Needed: the piece that turns a nut's push into an even grip round a solar cable, through a rubber seal.
- Datum: the rear end face of the connector's body; distances run back from it.
- Body: twelve notches in that face, 2.1 wide and 0.9 deep, flanks 60°, outside an 11.8 counterbore. The piece must bear on the face, stay centred and not turn.
- Seal: its flange stands 0.4 proud of the face and must be pressed flush. Its sleeve is 11.0 across at the datum and tapers 2.1° a side, with a groove 9.9 across from 8.0 to 8.7. Piece and seal go in as one unit.
- Nut: slides over from behind with a 13.3 bore, then a cone of 40° a side down to 9.2 that ends at 8.4 when tight. Thrust up to about 950 N.
- Cable: 5.5 to 9 mm. The grip closes by 1.5 mm a side and opens by 0.4.
- Outdoors, V-0; 2,000,000 a year.

To close 1.5 mm a side without breaking, the grip is split into twelve fingers, 7.8 mm long and 0.78 mm thick at the root. The strain is 1.5 × 0.78 × 1.5 / 7.8² = 2.9%, which PA6 V0 bears, though it keeps some of the bend. The slits are 1.2 mm wide at the tips and lose 0.8 mm in closing, so the fingers never touch.

A ring, 13.1 mm across and 0.9 thick, joins them. It slides inside the nut, bears on the body and presses the flange flush. Twelve keys on its front sit in the notches, so the nut can't drag it round.

Small hooks at the fingertips drop into the seal's groove and hold the two together. The inside only narrows toward those tips, so the injection mould's core pulls out forward without an undercut, and blades form the slits from behind. The tip corners are rounded by 0.4 mm to ride on the cone.

The part in build123d (millimetres):

```python
"""Clamp claw. A keyed ring that presses the seal's flange, and fingers that press its sleeve."""

from math import radians, tan
from build123d import *

DRAFT, LEAN, LEAD, BLEND = 0.6, 0.1, 0.3, 0.4  # draft in degrees, lean of a shoulder, lead-in, root radius
SLOPE = tan(radians(DRAFT))
THREAD_D = 15
SEAT_D = 11.8
KEY_W, KEY_H, KEY_FLANK = 2.1, 0.9, 60  # a crown of teeth between housing and claw
CLAW_D, CLAW_L, CLAW_RING, CLAW_TAPER = 13.1, 8.7, 0.9, 2.1
FINGERS, FINGER_T, FINGER_GAP, HOOK_L, HOOK_D = 12, 0.75, 1.2, 0.7, 9.9
SEAL_D = 11
SEAL_END_R = SEAL_D / 2 - (CLAW_L - HOOK_L) * tan(radians(CLAW_TAPER))
FINGERTIP_R = SEAL_D / 2 + FINGER_T - CLAW_L * SLOPE


def half_section(*corners):
    """The face between the axis and a line of (x, radius) corners, to be revolved; a third number rounds its corner."""
    with BuildSketch() as section:
        Polygon((corners[0][0], 0), *[corner[:2] for corner in corners], (corners[-1][0], 0), align=None)
        for x, r, radius in (corner for corner in corners if len(corner) == 3):
            fillet(section.vertices().sort_by_distance((x, r))[0], radius)
    return section.face()


def drafted(d, start, end):
    """The two corners of a bore that widens from d at its start."""
    return (start, d / 2), (end, d / 2 + abs(end - start) * SLOPE)


def keys():
    """The crown of teeth by which the housing centres the claw and keeps it from turning."""
    with BuildPart() as crown:
        with BuildSketch(*[Plane(Rot(360 * k / FINGERS, 0, 0)).offset(SEAL_D / 2) for k in range(FINGERS)]):
            Trapezoid(KEY_W, KEY_H, KEY_FLANK, rotation=-90, align=(Align.CENTER, Align.MIN))
        extrude(amount=(THREAD_D - SEAL_D) / 2 + LEAN)
    return crown.part


def claw_room():
    """Room for the seal, and the opening between the hooks that sit in its groove."""
    with BuildPart() as room:
        revolve(half_section(*drafted(HOOK_D, -CLAW_L, HOOK_L - CLAW_L), (HOOK_L - CLAW_L, SEAL_END_R), (0, SEAL_D / 2)), Axis.X)
    return room.part


with BuildPart() as claw:
    add(keys())
    revolve(half_section((0, CLAW_D / 2), (KEY_H, CLAW_D / 2 - LEAN / 2)), Axis.X, mode=Mode.INTERSECT)
    revolve(half_section((0, SEAT_D / 2), (KEY_H, SEAT_D / 2 + LEAN / 2)), Axis.X, mode=Mode.SUBTRACT)
    revolve(half_section((0, CLAW_D / 2), (LEAD - CLAW_RING, CLAW_D / 2 - LEAN / 2), (-CLAW_RING, SEAL_D / 2 + FINGER_T),
                         (-CLAW_L, FINGERTIP_R, BLEND)), Axis.X)
    add(claw_room(), mode=Mode.SUBTRACT)
    with BuildPart(mode=Mode.SUBTRACT) as slits:
        with BuildSketch(Plane.YZ.offset(-CLAW_L)):
            with PolarLocations(SEAL_D / 2, FINGERS, 180 / FINGERS):
                Rectangle(CLAW_D / 4, FINGER_GAP)
        extrude(amount=CLAW_L - CLAW_RING, taper=DRAFT)
        fillet(slits.edges().group_by(Axis.X)[-1].group_by(SortBy.LENGTH)[-1], BLEND)

result = claw.part
```
